- Datum, handle shut: tray centre line (x), back of the plastic front (y, rearward), mid-height (z); mm.
- Lever that draws a drive tray into its bay over 5 mm, against 45 N, and pushes it out again.
- Hinge: 3 mm vertical pin at x = 47, y = 1.8, in a knuckle within z = ±9.2. Opens 48.5 degrees.
- Bay lands, tray home: from x = 52.7 outward, y = -3.6 to 2.2, above and below z = ±9. Pockets behind them reach x = 56.5. With the handle open, nothing may catch on the lands until the tray is 5 from home.
- Catch: moves sideways; nose tip x = -24.4, back face y = -6.6, z = ±6.
- Front pocket: z = ±11, from x = -22.4, floor at y = -1.5; the face round it is at y = -4.4 at x = -23 and falls back evenly to y = -4 at x = 41.2, so that the shut handle stops at its tip. Air must pass through.
- A spring arm pushes from behind, near x = 36.
- Room: z = ±13.6, front at y = -11.4.
- Must survive 25 N at the tip with the tray jammed.
- 300,000 a year.

The jam case decides the material. When the claws first bear they are 5.9 from the pin and the finger is 73 away, so 25 N becomes 309 N, 155 N a claw. The claw's root, 2.7 × 2.4, sees about 155 MPa. Zinc stands that, and die casting makes the rest of the shape at no extra step.

Two ears carry hooked claws. Open, they lie within x = 52.3 and pass the lands; shut, the tips bear squarely on the lands' backs, 8.25 from the pin. A toe on the heel pushes on the lands' fronts to lever the tray out.

Four windows, about 10 × 15, let the air through. The grid round them enters the front's pocket, with a lead-in that centres the handle. Three lugs at the tip, joined by a ledge, reach 1.2 behind the catch, and 45 degree edges push it aside. The label pad is cored from behind for an even wall, and the spring's arm bears in that hollow. The pin's seats are 3.1.

CAD program (FreeCAD, mm):

```python
"""Handle."""

import math
import FreeCAD as App
import Part
from FreeCAD import Vector

HEIGHT = 27.2
CAST_DRAFT = 1.8
MID = HEIGHT / 2
FACE_HALF = 8.4
POCKET_Y = -4.4
PIVOT = (47, 1.8)
RIB = 1.4
BLOCK_END = 13.2
PIN_SEAT = 3.1
PIN_CHAMFER = 4
PIN_SINK = 5.2
LAND = 0.5
OVERTRAVEL = 0.6
NOSE_TIP = -24.4
NOSE_BACK = -6.6
HANDLE_HALF, HANDLE_FACE, SCOOP_Y, GRID_Y, GRID_HALF, LEAD_IN = 13.2, -10.9, -7.4, -1.8, 10.6, 1
LIP_X, PAD_X, HEEL_X = (-27.8, -24.3), (29.8, 46.6), 50.9
PANES, PANE, PANE_X, PANE_PITCH = 4, (10.6, 15.6), -16.4, 12.5
GRID_END = PANE_X + (PANES - 1) * PANE_PITCH + PANE[0] / 2 + RIB
TIP_SLOPE = LIP_X[0] - HANDLE_FACE  # the back of the tip lies along x = y + TIP_SLOPE
LABEL, LABEL_X, LABEL_DEPTH = (13, 9.4), 38.5, 0.4
LUG_T, LUG_PITCH, LUG_OVERLAP, LUG_BACK, LEDGE = 1.6, 4.5, 1.2, -4.2, 0.7
EAR_IN, EAR_OUT, EAR_R, CLAW_X, FLANK_X, CLAW_BEVEL = 9.3, 12, 3.8, 56, 50, (1.6, 0.8)
CLAW = [(CLAW_X - 1, PIVOT[1] + EAR_R, 0.8), (CLAW_X, PIVOT[1], 0.5), (52.6, 3.3, 1.2), (FLANK_X, -2, 3)]  # hooked, so that its tip pulls squarely on the land's back
TOE = [(FLANK_X, -6.9), (53.6, -5.2, 0.5), (FLANK_X, POCKET_Y)]  # reaches from the heel past the land's edge, and pushes squarely on its front
HOLLOW_Y = HANDLE_FACE + 1.9


def outline(points):
    """A face from corners (x, y) or (x, y, radius)."""
    corners = [Vector(p[0], p[1], 0) for p in points]
    bends = []
    for i, point in enumerate(points):
        corner = corners[i]
        if len(point) == 2:
            bends.append([corner])
            continue
        radius = point[2]
        before = (corners[i - 1] - corner).normalize()
        after = (corners[(i + 1) % len(corners)] - corner).normalize()
        angle = before.getAngle(after) / 2
        reach = radius / math.tan(angle)
        middle = (before + after).normalize() * (radius / math.sin(angle) - radius)
        bends.append([corner + before * reach, corner + middle, corner + after * reach])
    edges = []
    for i, bend in enumerate(bends):
        edges.append(Part.LineSegment(bends[i - 1][-1], bend[0]).toShape())
        if len(bend) == 3:
            edges.append(Part.Arc(*bend).toShape())
    return Part.Face(Part.Wire(edges))


def span(x0, x1, y0, y1, radius):
    """A rounded rectangle between its edges."""
    return outline([(x, y, radius) for x, y in ((x0, y0), (x1, y0), (x1, y1), (x0, y1))])


def across(face, y):
    """An outline (x, z) on the upright plane at y."""
    return face.rotated(Vector(0, 0, 0), Vector(1, 0, 0), 90).translated(Vector(0, y, 0))


def slab(points, half, plane="XY"):
    """An outline extruded by half to each side of the plane."""
    solid = outline(points).extrude(Vector(0, 0, 2 * half)).translated(Vector(0, 0, -half))
    if plane == "YZ":
        solid = solid.rotated(Vector(0, 0, 0), Vector(1, 1, 1), 120)
    return solid


def mirrored(half):
    """The corners (a, z) of an upper half, and their mirror images below z = 0."""
    return half + [(p[0], -p[1], *p[2:]) for p in reversed(half)]


def lean(depth):
    return abs(depth) * math.tan(math.radians(CAST_DRAFT))


def pane(width, height, radius, depth):
    """A rounded opening that runs from y = 0 to depth and narrows by the cast draft."""
    inset = lean(depth)
    x, z = width / 2 - radius, height / 2 - radius
    upright = slab([(-width / 2, 0), (width / 2, 0), (width / 2 - inset, depth), (inset - width / 2, depth)], z)
    level = slab(mirrored([(0, height / 2), (depth, height / 2 - inset)]), x, "YZ")
    corner = Part.makeCone(radius, radius - inset, depth, Vector(0, 0, 0), Vector(0, 0, 1), 90)
    corner = corner.rotated(Vector(0, 0, 0), Vector(1, 0, 0), -90)
    corners = [
        corner.rotated(Vector(0, 0, 0), Vector(0, 1, 0), 90 * n).translated(Vector(cx, 0, cz))
        for n, (cx, cz) in enumerate(((x, -z), (-x, -z), (-x, z), (x, z)))
    ]
    return upright.multiFuse([level] + corners).removeSplitter()


def pad_hollow():
    """The handle's label pad is cored out from behind."""
    rim, floor = (
        across(span(PAD_X[0] + 1 + inset, PAD_X[1] - 0.5 - inset, inset - FACE_HALF + 0.7, FACE_HALF - 0.7 - inset, 1), y)
        for inset, y in ((-1.5, POCKET_Y), (1.5, HOLLOW_Y))
    )
    hollow = Part.makeLoft([rim.OuterWire, floor.OuterWire], True)
    bottom = min(hollow.Faces, key=lambda face: face.CenterOfMass.y)
    return hollow.makeFillet(0.8, bottom.Edges)


(px, py), scoop, lug_x, lug_y = PIVOT, SCOOP_Y - HANDLE_FACE, NOSE_TIP - LUG_OVERLAP, NOSE_BACK + OVERTRAVEL

# lip, finger scoop, label pad and heel
handle = slab(
    [(LIP_X[0], HANDLE_FACE, 0.3), (LIP_X[1], HANDLE_FACE, 0.8), (LIP_X[1] + scoop, SCOOP_Y, 2), (PAD_X[0] - scoop, SCOOP_Y, 2),
     (PAD_X[0], HANDLE_FACE, 1.5), (PAD_X[1], HANDLE_FACE, 1), (HEEL_X, POCKET_Y - 1.6, 1), (HEEL_X, POCKET_Y - 0.2), (FLANK_X, POCKET_Y),
     (GRID_END, POCKET_Y), (GRID_END - 0.2, 0), (TIP_SLOPE, 0)],
    MID,
)
handle = handle.fuse(slab(TOE, EAR_OUT))

# bevelled bar, and the grid behind it, whose lead-in centres the handle in the bezel's pocket
handle = handle.common(slab(
    mirrored([(GRID_Y, GRID_HALF - LEAD_IN, 0.3), (GRID_Y - LEAD_IN, GRID_HALF - 0.1, 0.5), (POCKET_Y, GRID_HALF, 0.4), (POCKET_Y, HANDLE_HALF),
              (POCKET_Y - 0.6, HANDLE_HALF - 0.05, 0.5), (HANDLE_FACE - 1, FACE_HALF - 0.8)]),
    CLAW_X, "YZ",
))
opening = pane(*PANE, 1.2, GRID_Y - HANDLE_FACE)
for n in range(PANES):
    handle = handle.cut(opening.translated(Vector(PANE_X + n * PANE_PITCH, HANDLE_FACE, 0)))

# wall behind the lip
handle = handle.fuse(slab([(y + TIP_SLOPE + t, y) for y, t in ((SCOOP_Y, 0), (SCOOP_Y, 2), (GRID_Y, 2), (GRID_Y, 0))], FACE_HALF))
label = span(LABEL_X - LABEL[0] / 2, LABEL_X + LABEL[0] / 2, -LABEL[1] / 2, LABEL[1] / 2, 0.5)
handle = handle.cut(across(label, HANDLE_FACE).extrude(Vector(0, LABEL_DEPTH, 0)))
handle = handle.cut(pad_hollow())

# lugs that the catch holds, with a 45 degree lead-in
root, back = (lug_y + TIP_SLOPE + 0.5, lug_y), [(lug_x + LUG_BACK - lug_y - LAND, LUG_BACK), (LUG_BACK + TIP_SLOPE + 0.5, LUG_BACK)]
lug = slab([root, (lug_x, lug_y), (lug_x, lug_y + LAND), *back], LUG_T / 2)
for n in (-1, 0, 1):
    handle = handle.fuse(lug.translated(Vector(0, 0, n * LUG_PITCH)))

# ledge that joins their backs
ledge_y = lug_y + LEDGE
handle = handle.fuse(slab(
    [root, (lug_y + TIP_SLOPE, lug_y), (ledge_y + TIP_SLOPE, ledge_y, 0.3), (lug_x + LAND, ledge_y), (lug_x + LAND, lug_y + 2 * LAND), *back],
    LUG_PITCH,
))

# ears with their claws
ear = outline([(px - EAR_R, POCKET_Y), (px - EAR_R, py + EAR_R, EAR_R), *CLAW, (FLANK_X, POCKET_Y)])
ear = ear.extrude(Vector(0, 0, EAR_OUT - EAR_IN))
for z in (EAR_IN, -EAR_OUT):
    handle = handle.fuse(ear.translated(Vector(0, 0, z)))

# draft between the ears
handle = handle.cut(
    slab(mirrored([(POCKET_Y, EAR_IN), (BLOCK_END, EAR_IN + lean(BLOCK_END - POCKET_Y))]), 10, "YZ")
    .translated(Vector(px, 0, 0))
)

for way, sink in ((1, PIN_CHAMFER), (-1, PIN_SINK)):  # bevel on each claw's tip, and the pin's seat
    bevel = outline([(CLAW_X - CLAW_BEVEL[0], way * EAR_OUT), (CLAW_X, way * EAR_OUT), (CLAW_X, way * (EAR_OUT - CLAW_BEVEL[1]))])
    handle = handle.cut(across(bevel, 0).extrude(Vector(0, py + EAR_R, 0)))
    seat, inward = Vector(px, py, way * EAR_OUT), Vector(0, 0, -way)
    handle = handle.cut(Part.makeCylinder(PIN_SEAT / 2, EAR_OUT, seat, inward))
    handle = handle.cut(Part.makeCone(sink / 2, 0, sink / 2, seat, inward))

result = handle.removeSplitter()
Part.show(result)
```
